Cover for the three AA cells in a toy robot's back. Heights run from the opening's lower edge, depths backward from the torso's seam.
- Opening: 47 mm wide, 56.4 high. A ledge lies 1.7 mm under the outer skin, 2.4 along the top 9 mm.
- The torso's back at the centre line lies 23.3 deep at the lower edge and 26.4 at 36 up. The cover continues it.
- Above the opening, at 7.4 either side of centre, are two pockets 5 wide and 2 high; their outer wall is at depth 18.0. Slots 4.4 wide lead to them through the ledge, down to depth 16.0.
- Below it is a U-shaped seat, 8.7 wide, reaching 8.3 down, at depth 19.6.
- An M2.5 thread is centred 3.7 below the edge, from depth 16.4 inward.
- Bought screw: M2.5 × 8, head 5 across, threaded on its last 3 mm, waisted to 1.8 above. It must stay on the open cover.
- Cells: 14.3 across, 14.7 apart, rearmost at depth 18.7.
- 100,000 a year; children handle it.

The cover has to match a sculpted back and open with one screw, so it is an ABS moulding with a 1.6 mm skin that follows the torso. At 46.6 by 55.9 mm it clears the opening all round.

Two tabs, 4 mm wide and 1.2 thick, hook into the upper pockets with 0.1 mm under their outer wall. A lug, 8.4 mm wide and 5 thick, fills the seat below.

The screw's head sinks into the lug, leaving 1.6 mm of plastic, which is tapped M2.5. The screw is wound through once, and its waist then runs free there. When it is undone it needs 3.2 mm to leave the torso's thread, and it has 3.4 mm before its own thread meets the lug. So it comes free and stays on the cover, but only with the right hole: one of 2.5 mm, the thread's outside diameter, leaves nothing to tap and lets the screw drop out. It is moulded at 2.05 mm and then tapped.

Two ribs across the inside end 0.2 mm behind the cells and keep them in line. Raised panels and 0.4 mm lines carry the torso's ornament across. Solid panels would be up to 3.8 mm thick with the skin, and would sink and cool slowly, so they are cored from inside. That leaves about 1.6 mm behind their broad faces, up to about 2.5 at rims and in the low or small ornament, and about 3, at most 3.4, in narrow strips along the panels' edges, which the cores don't reach. The upper rib stands just below the deeper cores.

The model, in CadQuery:

```python
"""Battery door.

X runs across, Y up from the robot's floor and Z back from the torso's seam; the opening's lower edge is at Y = 114.
Sizes with Z in their names are heights, and those with Y are depths.
"""

import math
import cadquery as cq

WALL = 1.6
DRAFT = 1.5
BORE_DRAFT = 0.6
LINE_W, LINE_DEPTH = 0.8, 0.4
REAR = 1
FULL = (2.6, 2.9)  # powers of the superellipses, front and rear
# rows of (height, left, right, front depth, rear depth)
TRUNK = [(97, -30, 30, 21.5, 23.3), (112, -30.3, 30.3, 21.5, 23.3), (118, -29.3, 29.3, 21.2, 23.3), (124, -27.2, 27.2, 20.8, 23.6),
         (130, -28, 28, 21.5, 24.6), (136, -31.3, 31.3, 23.6, 25.7), (142, -34, 34, 25.4, 26.2), (150, -35.3, 35.3, 26.2, 26.4),
         (160, -35.3, 35.3, 25.7, 26.2), (168, -34.5, 34.5, 22.4, 23.8), (174, -33, 33, 16.5, 18.8), (178, -30.8, 30.8, 10, 11.5),
         (180, -27, 27, 3.5, 4)]
BIB = [(132, -30, 30, 26.5, 25), (141, -35, 35, 29.2, 27), (150, -37, 37, 29.2, 27.6), (160, -37.3, 37.3, 28.3, 27.5), (168, -36.5, 36.5, 25, 25.3),
       (174, -35, 35, 19.7, 20.7), (179, -32.5, 32.5, 12, 13), (182, -28, 28, 3.5, 4)]
BIB_BAND = ([(0, 136.4), (11, 137, 6), (22.5, 152, 9), (28.5, 172), (30.5, 186), (22.4, 186), (20.4, 177), (14.5, 169), (6.3, 162.8), (5.3, 165.3), (0, 165.3)],
            [(0, 160), (9, 160), (14, 153), (24, 164), (28.5, 172), (30.5, 186), (22.4, 186), (20.4, 177), (17, 168, 4), (9, 165.8), (0, 165.8)])
NECKBAND_H = 0.8
NECKBAND = ([(0, 160), (12, 160), (25, 172), (25, 184), (16, 184), (13.4, 172), (8.6, 166.4), (0, 166.4)],
            [(0, 161), (19, 161), (25, 172), (25, 184), (17.6, 184), (16.4, 174), (13.4, 169.4, 3), (7, 168.4), (0, 168.4)])
DOOR_W = 47
DOOR_Z0 = 114
DOOR_Z1 = 170.4
DOOR_LUG_D = 8.4
DOOR_SCREW_Z = 110.3
DOOR_PANEL = [(0, 133.6), (8, 134.4), (10, 152), (12.4, 158), (7.8, 165.4), (0, 165.4)]
DOOR_PANEL_FIELD = [(0, 137.4), (5.6, 137.8), (7.4, 153), (5.4, 157.6), (7, 161.4), (6, 163.4), (0, 163.4)]
DOOR_HEXAGON, DOOR_DIAMOND = (157.4, 3.4), (9.2, 158, 2.2)  # (z, radius), (x, z, radius)
DOOR_WING = [(11.2, 135), (16, 137), (14.4, 146), (11.6, 147.4)]
DOOR_LINES = [[(4, 115.5), (4, 121.5), (8, 123), (8, 128), (5.6, 130.6), (9, 132.4), (19, 131)]]
DOOR_FIELD_LINE = [(-6.4, 152), (-4.4, 152), (-3, 149.6), (3, 149.6), (4.4, 152), (6.4, 152)]
DOOR_BIB_CORE = [(14.2, 156.6), (21.5, 164.6), (21.5, 168), (19.2, 168), (17.4, 165.8), (7.4, 163.1), (7.4, 155.8), (9.9, 155.8), (12.4, 158.4)]  # behind bib and diamond
DOOR_TAB_X, DOOR_TAB_W, DOOR_TAB_T, DOOR_TAB_Y, DOOR_RIBS = 7.4, 4, 1.2, 17.9, (128, 152)
DOOR_SEAT_Y, DOOR_LUG_Y, DOOR_HEAD_Y = 19.6, 24.6, 21.2  # depths behind the seam
DOOR_SCREW_D = 2.5
CELL_D = 14.3
CELL_PITCH = 14.7
WELL_FLOOR_Y = 4.4


def lean(degrees):
    return math.tan(math.radians(degrees))


def running(lengths):
    """The running total of some lengths, from 0."""
    totals = [0]
    for length in lengths:
        totals.append(totals[-1] + length)
    return totals


def evenly(rows, count):
    """Rows at even steps, on curves that pass through the given ones and never overshoot them."""
    steps = [math.hypot(b[0] - a[0], max(abs(q - p) for p, q in zip(a[1:], b[1:]))) for a, b in zip(rows, rows[1:])]
    rates = [[(q - p) / h for p, q in zip(a, b)] for a, b, h in zip(rows, rows[1:], steps)]
    slopes = [rates[0], *([2 * p * q / (p + q) if p * q > 0 else 0 for p, q in zip(a, b)] for a, b in zip(rates, rates[1:])), rates[-1]]
    starts, out = running(steps), []
    for i in range(count):
        s = starts[-1] * i / (count - 1)
        k = min(sum(start <= s for start in starts), len(steps)) - 1
        t, h = (s - starts[k]) / steps[k], steps[k]
        out.append([(1 + 2 * t) * (1 - t) ** 2 * a + t * (1 - t) ** 2 * h * p + t * t * (3 - 2 * t) * b + t * t * (t - 1) * h * q
                    for a, b, p, q in zip(rows[k], rows[k + 1], slopes[k], slopes[k + 1])])
    return out


def arch(place, a, b, depth, full, spans):
    """Points over a superellipse from a to b, which leans in from the parting for draft."""
    fine, half, power = [], (b - a) / 2, 2 / full
    for k in range(201):
        across, rise = -math.cos(k * math.pi / 200), math.sin(k * math.pi / 200) * (k < 200)
        rise **= power
        x = a + half + (half - min(lean(2) * depth, half / 2) * rise) * math.copysign(abs(across) ** power, across)
        fine.append(cq.Vector(x, place, depth * rise))
    run = running(math.hypot((q.x - p.x) / half, (q.z - p.z) / depth) for p, q in zip(fine, fine[1:]))
    out = [fine[0]]
    for k in range(1, spans):
        s = run[-1] * k / spans
        i = sum(r <= s for r in run) - 1
        out.append(fine[i] + (fine[i + 1] - fine[i]) * ((s - run[i]) / (run[i + 1] - run[i])))
    return out + [fine[-1]]


def body(form, grow=0.0, count=14, spans=10):
    """The rear half of a sculpted form, standing on the parting plane; grow moves its surface out, or in for the room."""
    grid = [arch(r[0], r[1], r[2], r[3 + REAR], FULL[REAR], spans) for r in evenly(form, count)]
    sections, knots = [], list(range(spans + 1))
    for i, row in enumerate(grid):
        points, outs = [], []
        for j, p in enumerate(row):
            if j in (0, spans):
                over = cq.Vector(0, 0, 1 if j == 0 else -1)
            else:
                over = (row[j + 1] - p).normalized() + (p - row[j - 1]).normalized()
            outs.append(over.cross(grid[min(i + 1, count - 1)][j] - grid[max(i - 1, 0)][j]).normalized())
            points.append(p + outs[-1] * grow)
        if i in (0, count - 1):
            level = sum(q.y for q in points) / len(points)
            points = [cq.Vector(p.x, level, p.z) for p in points]
            outs = [cq.Vector(o.x, 0, 0) for o in outs]
        up = cq.Vector(0, 0, 1)
        ways = [(up - outs[0] * lean(2)) * (points[1] - points[0]).Length, (outs[-1] * lean(2) - up) * (points[-1] - points[-2]).Length]
        # each section is closed by its mirror image below the parting
        below = [cq.Vector(p.x, p.y, -p.z) for p in reversed(points)]
        back = [cq.Vector(-w.x, -w.y, w.z) for w in reversed(ways)]
        sections.append(cq.Wire.assembleEdges([
            cq.Edge.makeSpline(points, ways, parameters=knots, scale=False),
            cq.Edge.makeSpline(below, back, parameters=knots, scale=False),
        ]))
    surface = max(cq.Solid.makeLoft(sections).Faces(), key=lambda f: f.Center().z)
    edges = sorted(surface.Edges(), key=lambda e: e.positionAt(0.5).z)
    chords = [cq.Edge.makeLine(e.startPoint(), e.endPoint()) for e in edges[2:]]
    loops = [[*edges[:2], *chords], *([e, c] for e, c in zip(edges[2:], chords))]
    return closed([surface, *(flat(loop) for loop in loops)])


def flat(edges):
    return cq.Face.makeFromWires(cq.Wire.assembleEdges(edges))


def closed(faces):
    """The solid inside some faces."""
    return cq.Solid.makeSolid(cq.Shell.makeShell(faces)).fix()


def whole(half):
    """An outline that is the same left and right, from its right half, which begins and ends on the centre line."""
    low, high = ([half[k]] * (half[k][1] != half[n][1]) for k, n in ((0, 1), (-1, -2)))
    return low + half[1:-1] + high + both(half[1:-1])[1]


def both(outline):
    """An outline and its mirror image."""
    return [outline, [(-p[0], *p[1:]) for p in reversed(outline)]]


def inset(outline, by):
    """The outline moved inward. A third number at a corner is how far back from it the corner is rounded."""
    corners = [cq.Vector(p[0], p[1]) for p in outline]
    turn = math.copysign(1, sum(a.x * b.y - b.x * a.y for a, b in zip(corners, corners[1:] + corners[:1])))
    out = []
    for k, p in enumerate(corners):
        a, b = (cq.Vector(-d.y, d.x).normalized() * turn for d in (p - corners[k - 1], corners[(k + 1) % len(corners)] - p))
        q = p + (a + b) * (by / (1 + a.dot(b)))
        out.append((q.x, q.y, *outline[k][2:]))
    return out


def sides_of(outline, z):
    corners, edges, ends = [cq.Vector(p[0], p[1], z) for p in outline], [], []
    backs = [p[2] if len(p) > 2 else 0 for p in outline]
    for k, p in enumerate(corners):
        sides = [(corners[n] - p, backs[n]) for n in (k - 1, (k + 1) % len(corners))]
        ends.append([p + d * min(backs[k] / d.Length, 0.96 * backs[k] / (backs[k] + other or 1)) for d, other in sides])
    for k, p in enumerate(corners):
        if len(outline[k]) > 2:
            edges.append(cq.Edge.makeBezier([ends[k][0], p, ends[k][1]]))
        edges.append(cq.Edge.makeLine(ends[k][1], ends[(k + 1) % len(corners)][0]))
    return edges


def wire(outline, z):
    return cq.Wire.assembleEdges(sides_of(outline, z))


def prism(outline, z0, z1, draft=DRAFT, at=None):
    """An outline drawn from z0 to z1, true to size at one height. Positive draft narrows it upward."""
    at = z0 if at is None else at
    return cq.Solid.makeLoft([wire(inset(outline, (z - at) * lean(draft)), z) for z in (z0, z1)], True)


def rect(x0, x1, y0, y1):
    return [(x0, y0), (x1, y0), (x1, y1), (x0, y1)]


def polygon(x, y, r, sides, start=0):
    return [(x + r * math.cos(a), y + r * math.sin(a)) for a in (math.radians(start + 360 * k / sides) for k in range(sides))]


def strip(line, width):
    """The outline of a band along a line."""
    sides, points = ([], []), [cq.Vector(*p) for p in line]
    for k, p in enumerate(points):
        ways = [d.normalized() for d in (p - points[max(k - 1, 0)], points[min(k + 1, len(points) - 1)] - p) if d.Length]
        a, b = (cq.Vector(-d.y, d.x) for d in (ways[0], ways[-1]))
        for edge, s in zip(sides, (1, -1)):
            edge.append((p + (a + b) * (s * width / 2 / (1 + a.dot(b)))).toTuple()[:2])
    return sides[0] + sides[1][::-1]


def within(solid, *outlines, at=0.0, draft=DRAFT):
    """What lies inside the outlines, with draft on the cut faces."""
    stencil = cq.Solid.makeBox(400, 400, 41, cq.Vector(-200, -100, -1)).cut(*(prism(o, -2, 41, draft, at) for o in outlines))
    return solid.cut(stencil)


def relief(form, height, *outlines, at=0.0, draft=DRAFT):
    """Raised panels that follow a form."""
    return within(body(form, height), *outlines, at=at, draft=draft)


def engraving(form, level, *outlines, draft=0.0):
    """What is cut away to sink the outlines down to that level above a form."""
    return cq.Compound.makeCompound([prism(o, 0.5, 40, -draft, at=14) for o in outlines]).cut(body(form, level))


def bevelled(form, outline, lower, upper):
    """An outline drawn through a form, with sides that slope between two rings; each is (how far inside the outline, how far above the form)."""
    slope, rings, runs = math.copysign(0.3, upper[0] - lower[0]), [[], [], [], []], []
    under, over = body(form, lower[1]), body(form, upper[1])
    for edges in zip(*(sides_of(inset(outline, by), 0) for by in (lower[0] - slope, lower[0], upper[0], upper[0] + slope))):
        count, rows = max(round(edges[1].Length() / 1.5), 3), []
        for k in range(count):
            foot, low, high, top = (edge.positionAt(k / count) for edge in edges)
            low, high = (p + cq.Vector(0, 0, depth_at(solid, (p.x, p.y))) for p, solid in ((low, under), (high, over)))
            past = (high - low) * min(0.4, 0.2 / abs(upper[0] - lower[0]))
            rows.append((foot + cq.Vector(0, 0, -9), low - past, high + past, top + cq.Vector(0, 0, 44)))
        runs.append(rows)
    # each side ends where the next one starts
    for rows, following in zip(runs, runs[1:] + runs[:1]):
        for ring, points in zip(rings, zip(*rows, following[0])):
            ring.append(cq.Edge.makeSpline(list(points), parameters=list(range(len(points)))))
    sides = [cq.Face.makeRuledSurface(a, b) for below, above in zip(rings, rings[1:]) for a, b in zip(below, above)]
    return closed([*sides, flat(rings[0]), flat(rings[-1])])


def panel(form, height, *outlines, on=0.0, run=None):
    """Raised panels with bevelled edges, which stand on the form or on a level above it."""
    return cq.Compound.makeCompound(
        [body(form, height).intersect(bevelled(form, o, (0, on), (run or height - on, height))) for o in outlines]
    )


def recess(form, level, outline, on=0.0):
    """What is cut away to sink the outline to that level, with bevelled edges."""
    below = cq.Solid.makeBox(400, 400, 60, cq.Vector(-200, -100, -59.5))
    return bevelled(form, outline, (on - level, level), (0, on)).cut(below).cut(body(form, level))


def around(at, w, h):
    return rect(at[0] - w / 2, at[0] + w / 2, at[1] - h / 2, at[1] + h / 2)


def depth_at(solid, at):
    """How high a solid stands there; beside it, a place below the parting."""
    line = cq.Edge.makeLine(cq.Vector(*at, -5), cq.Vector(*at, 60))
    return max((v.Z for v in line.intersect(solid).Vertices()), default=-2)


def door_edge():
    x, bottom, top, corner = DOOR_W / 2 - 0.2, DOOR_Z0 + 0.35, DOOR_Z1 - 0.2, 0.6
    return whole([(0, bottom), (x - corner, bottom), (x, bottom + corner), (x, top - corner), (x - corner, top), (0, top)])


def tongue(d, z0):
    """A U-shaped outline that hangs from the door's lower edge down to z0."""
    return [(-d / 2, DOOR_Z0 + 1.1), (-d / 2, z0, d / 2 - 0.1), (d / 2, z0, d / 2 - 0.1), (d / 2, DOOR_Z0 + 1.1)]


def door_tab(x):
    return rect(x - DOOR_TAB_W / 2, x + DOOR_TAB_W / 2, DOOR_Z1 - 1.5, DOOR_Z1 + 1.6)


hole = DOOR_SCREW_D - 0.45  # the thread's outside diameter less its pitch: 2.05, for tapping

screw, (x, z, r) = (0, DOOR_SCREW_Z), DOOR_DIAMOND
plate = (
    cq.Workplane(obj=body(TRUNK))
    .cut(engraving(TRUNK, -LINE_DEPTH, *(o for line in DOOR_LINES for o in both(strip(line, LINE_W)))))
    .union(panel(TRUNK, NECKBAND_H, whole(NECKBAND[REAR])))
    .union(within(body(BIB), whole(BIB_BAND[REAR])))
    .union(panel(TRUNK, 0.7, *both(DOOR_WING)))
    .union(panel(TRUNK, 1.8, inset(whole(DOOR_PANEL), -0.6), run=1.2))
    .cut(recess(TRUNK, 1.0, whole(DOOR_PANEL_FIELD), on=1.8))
    .cut(engraving(TRUNK, 1.0 - LINE_DEPTH, strip(DOOR_FIELD_LINE, LINE_W)))
    .union(panel(TRUNK, 2.2, polygon(0, *DOOR_HEXAGON, 6), on=1.0, run=0.7))
    .union(relief(TRUNK, 2.2, *both(polygon(x, z, r, 4)), at=28, draft=1))
)

door = cq.Workplane(obj=within(plate.val(), door_edge(), at=21, draft=BORE_DRAFT)).cut(body(TRUNK, -WALL))
# cores behind the raised panels: (the panel's height, outlines)
for height, outlines in ((1.0, [inset(whole(DOOR_PANEL), 1)]), (1.4, both(DOOR_BIB_CORE)), (2.2, [inset(polygon(0, *DOOR_HEXAGON, 6), WALL)])):
    door = door.cut(relief(TRUNK, height - WALL, *outlines, at=25))
for z in DOOR_RIBS:
    rib = prism(around((0, z), 2 * CELL_PITCH + 3, 1), WELL_FLOOR_Y + CELL_D + 0.2, 40, -BORE_DRAFT)
    door = door.union(rib.intersect(body(TRUNK, -0.5)))  # into the cored wall

head_h = 30 - DOOR_HEAD_Y
door = (
    door
    .union(prism(tongue(DOOR_LUG_D, DOOR_SCREW_Z - DOOR_LUG_D / 2), DOOR_SEAT_Y, DOOR_LUG_Y, 1))
    .union(prism(rect(-DOOR_LUG_D / 2 - 0.02, DOOR_LUG_D / 2 + 0.02, DOOR_Z0 + 0.1, DOOR_Z0 + 1.12), DOOR_SEAT_Y, 22.6, 0))
    .cut(cq.Solid.makeCone(5.3 / 2, 5.3 / 2 + head_h * lean(1), head_h, cq.Vector(*screw, DOOR_HEAD_Y)))
    .cut(cq.Workplane("XY", origin=(*screw, 15)).circle(hole / 2).extrude(15))
)
for x in (DOOR_TAB_X, -DOOR_TAB_X):
    root = prism(rect(x - DOOR_TAB_W / 2, x + DOOR_TAB_W / 2, DOOR_Z1 - 1.5, DOOR_Z1 - 0.12), DOOR_TAB_Y - DOOR_TAB_T, 30, 0)
    door = (
        door
        .union(prism(door_tab(x), DOOR_TAB_Y - DOOR_TAB_T, DOOR_TAB_Y, 0))
        .union(root.intersect(body(TRUNK, -WALL / 2)))
    )

result = door
```
